A companion robot's right arm is a hollow shell in two halves, joined for good, and this is the half facing away from the body, 2,000 a year. From the shoulder's centre the arm points forward and 17° outward, and the halves meet on its centre line; the inner half has 2.4 mm sockets at 24.9 mm forward and 7.6 out, and at 59.3 forward and 18.1 out. On the shoulder's axis an 11.5 mm spring and a 12 mm washer, ending 5.5 mm out, are fitted from outside with their screw, and a 12.7 mm plug then closes the way in. The hand has a conical socket that starts 79 mm along the arm, 20.5 mm wide, 12.3 mm deep and tapered 7.5° a side, with a flat 8.1 mm from the axis from 8.5 mm deep on; the hand is hollow, so this socket has walls only in its first 2 mm and from 8.8 to 11 mm deep; 50 N may press on the fingertips, 130 mm from the shoulder.

The spring must go in after the arm is closed, so this half has an open tube on the shoulder's axis. Its bore is 12.6 mm near the mouth, where the plug grips, and tapers to 12.3 mm, which still passes the washer.

The half is moulded in ABS with 2 mm walls. Splitting the arm along its centre line lets the hollow side open toward the mould. The outside runs from an 18 mm radius at the shoulder to 10.2 mm at the wrist. There, with the halves bonded, 50 N at 51 mm gives about 5 MPa.

Two pins, 2.3 mm thick and 2.5 mm long, enter the inner half's sockets and align the seam while the adhesive sets. Each pin's root is carried 0.5 mm further out, into its boss. Without that, the pin would join its boss on only half its root: the seam's 17° slant would leave a wedge of up to 0.35 mm behind the other half, which the mould can't form.

The end continues 12 mm into the hand as a cone, which centres itself. It bonds only in the hand's two walls, about 250 mm² in all. They lie about 9 mm apart, so 50 N on the fingertips presses them on the cone with up to 280 N, or about 7.5 MPa. A flat 8 mm from the axis near its tip sets the hand's angle, and thins the wall there to between 0.9 and 1.4 mm.

The model, in build123d:

```python
"""Right outer arm."""

import functools
import math
from build123d import *

SEAM = 0.3
DRAFT = 0.6
SEAT_DRAFT = 3
BALL_X = 73
BALL_R = 18
WRIST_R = 10.2
ARM_LENGTH = 79
ARM_SPLAY = 17
ARM_WALL = 2
ARM_UP = 100
ARM_DOWN = 26
HUB_X = 46
HUB_JOURNAL = 13.3
HUB_FLANGE_D = 22
HUB_FLANGE = 3
HUB_STEM_D = 8
HUB_LENGTH = 31.5
DETENT_R, DETENT_D, DETENT_BALL, DETENT_BALLS, DETENT_GAP = 8.5, 3.4, 4, 3, 0.3
ARM_SLEEVE, ARM_DOG, DOG_X, DOG_PLAY = (22.6, 28.6), 120, (49, 56), 0.4  # bore and outside, its dog's width in degrees, root and tip of the fixed dog in the shoulder that stops it
SPRING_FITTED = 11
SPRING_BORE = 12.6
CLUTCH_X = HUB_X + HUB_JOURNAL + HUB_FLANGE + DETENT_GAP - BALL_X  # the arm's clutch face, from the shoulder's centre
ARM_PINS, ARM_PIN_D = (26, 62), 2.4  # along the arm
WRIST_SINK, WRIST_TAPER, WRIST_FLAT, WRIST_WALL = 12, 7.5, 8, (8.5, 11)  # the wrist is a cone with a flat, bonded in the hand's heel and in a cross wall


def sin(degrees):
    return math.sin(math.radians(degrees))


def cos(degrees):
    return math.cos(math.radians(degrees))


def tan(degrees):
    return math.tan(math.radians(degrees))


AXES = {"X": (Plane.YZ, Vector(1, 0, 0)), "Y": (Plane.XZ, Vector(0, 1, 0)), "Z": (Plane.XY, Vector(0, 0, 1))}


def pad(axis, start, end, outline, mode=Mode.ADD):
    """Extrudes an outline along an axis. Outlines are drawn in (y, z) for X, in (x, z) for Y and in (x, y) for Z."""
    plane, way = AXES[axis]
    extrude([Pos(way * min(start, end)) * (plane * face) for face in outline.faces()], abs(end - start), dir=way, mode=mode)


def drafted(axis, root, tip, outline, at=None, angle=DRAFT):
    """Extrusions that narrow from root to tip. They have the outline's size at the root, or at another level."""
    plane, way = AXES[axis]
    neutral = Plane(way * (root if at is None else at), z_dir=way * (tip - root))
    prisms = [Solid.extrude(Pos(way * root) * (plane * face), way * (tip - root)) for face in outline.faces()]
    return [prism.draft([side for side in prism.faces() if abs(side.normal_at().dot(way)) < 0.5], neutral, angle) for prism in prisms]


def post(*shape, **draft):
    add(drafted(*shape, **draft))


def cored(*shape, **draft):
    add(drafted(*shape, **draft), mode=Mode.SUBTRACT)


def pocket(axis, start, end, outline):
    pad(axis, start, end, outline, Mode.SUBTRACT)


def trim_to(axis, start, end, outline):
    pad(axis, start, end, outline, Mode.INTERSECT)


def circles(d, spots=((0, 0),)):
    with BuildSketch() as sketch:
        with Locations(*spots):
            Circle(d / 2)
    return sketch.sketch


def rectangles(width, height, radius=0, spots=((0, 0),)):
    with BuildSketch() as sketch:
        with Locations(*spots):
            RectangleRounded(width, height, radius) if radius else Rectangle(width, height)
    return sketch.sketch


def span(u0, u1, v0, v1, radius=0):
    return rectangles(abs(u1 - u0), abs(v1 - v0), radius, [((u0 + u1) / 2, (v0 + v1) / 2)])


def polygon(corners, radius=0):
    with BuildSketch() as sketch:
        with BuildLine():
            Polyline(*corners, close=True)
        make_face()
        if radius:
            fillet(sketch.vertices(), radius)
    return sketch.sketch


def sector(inner, outer, middle, half, centre=(0, 0)):
    """Part of a ring, half degrees to each side of middle."""
    fan = [(2 * outer * cos(middle + t * half), 2 * outer * sin(middle + t * half)) for t in (-1, -0.5, 0, 0.5, 1)]
    return (circles(2 * outer, [centre]) - circles(2 * inner, [centre])) & polygon(shifted([(0, 0), *fan], *centre))


def polar(radius, angles):
    return [(radius * cos(a), radius * sin(a)) for a in angles]


def round_of(count):
    return [k * 360 / count for k in range(count)]


def ball_rise(ball, mouth):
    """How far outside a face a ball's centre lies in a square dimple."""
    return ball / 2 / sin(45) - mouth / 2


def shifted(spots, du, dv):
    return [(u + du, v + dv) for u, v in spots]


def arm_body(depth, past=0):
    """The arm, or what lies depth under its face. Drawn about the shoulder's centre, pointing to -y."""
    ball, wrist, end = BALL_R - depth, WRIST_R - depth, ARM_LENGTH + WRIST_SINK + past
    with BuildPart() as body:
        with BuildSketch():
            with BuildLine():
                CenterArc((0, 0), ball, 0, 90)
                Spline((ball, 0), (ball - 1, -25), (ball - 4, -50), (wrist, -ARM_LENGTH), tangents=[(0, -1), (-tan(WRIST_TAPER), -1)])
                Polyline((wrist, -ARM_LENGTH), (wrist - (end - ARM_LENGTH) * tan(WRIST_TAPER), -end), (0, -end), (0, ball))
            make_face()
        revolve(axis=Axis.Y)
    return body.part.solid().rotate(Axis.Y, 40)


def arm_side(side):
    """What lies outside (1) or inside (-1) the joint of the arm's halves."""
    x, y = 140 * sin(ARM_SPLAY), -140 * cos(ARM_SPLAY)
    return polygon([(0, 50), (0, 0), (x, y), (side * 80, y), (side * 80, 50)])


def splayed(part):
    return part.rotate(Axis.Z, ARM_SPLAY)


@functools.cache
def arm_half(side):
    """The outer (1) or inner (-1) half of the left arm."""
    spring_seat = HUB_X + HUB_LENGTH - SPRING_FITTED - BALL_X
    pins = [(along * sin(ARM_SPLAY), [(-along * cos(ARM_SPLAY), 0)]) for along in ARM_PINS]
    with BuildPart() as half:
        add(splayed(arm_body(0)))
        trim_to("Z", -30, 30, arm_side(side) & span(CLUTCH_X, 80, -140, 50))
        # Inside stand the clutch's disc, the tube for its spring, and two bosses that locate the halves
        with BuildPart(mode=Mode.SUBTRACT):
            add(splayed(arm_body(ARM_WALL, 1)))
            pocket("X", -30, CLUTCH_X + ARM_WALL, circles(120))
            pocket("X", -30, spring_seat, circles(HUB_FLANGE_D + 2))
            cored("X", side * 30, 0, circles(SPRING_BORE + 3.4), at=0)
            for x, spot in pins:
                cored("X", x + side * 25, x, circles(ARM_PIN_D + 2, spot), at=x)
        if side > 0:
            cored("X", 30, 0, circles(SPRING_BORE), at=BALL_R - 4)
            for x, spot in pins:
                post("X", x + 0.5, x - 2.5, circles(ARM_PIN_D - 0.1, spot), at=x, angle=SEAT_DRAFT)  # rooted in its boss, which the seam cuts aslant
            pocket("Z", -30, 30, splayed(span(WRIST_FLAT, 30, -120, -ARM_LENGTH - WRIST_WALL[0] + SEAM)))
        else:
            cored("X", 0, spring_seat, circles(SPRING_BORE))
            pocket("X", -30, 0, circles(HUB_STEM_D + 0.3))
            for x, spot in pins:
                cored("X", x, x - 8, circles(ARM_PIN_D, spot))
            # Pockets for the clutch's balls, and a sleeve that reaches into the shoulder cover, with the dog that stops the arm
            pocket("X", CLUTCH_X, CLUTCH_X - DETENT_GAP + ball_rise(DETENT_BALL, DETENT_D) + DETENT_BALL / 2, circles(DETENT_BALL + 0.1, polar(DETENT_R, round_of(DETENT_BALLS))))
            tip, root = (x + DOG_PLAY - BALL_X for x in DOG_X)
            post("X", CLUTCH_X, tip, circles(ARM_SLEEVE[1]) - circles(ARM_SLEEVE[0]))
            cored("X", tip, root, sector(HUB_STEM_D / 2, BALL_R, (ARM_UP - ARM_DOWN) / 2, 180 - ARM_DOG / 2))
    return half.part


part = arm_half(1)

with BuildPart() as twin:
    add(part)
    mirror(about=Plane.YZ, mode=Mode.REPLACE)

result = twin.part
```
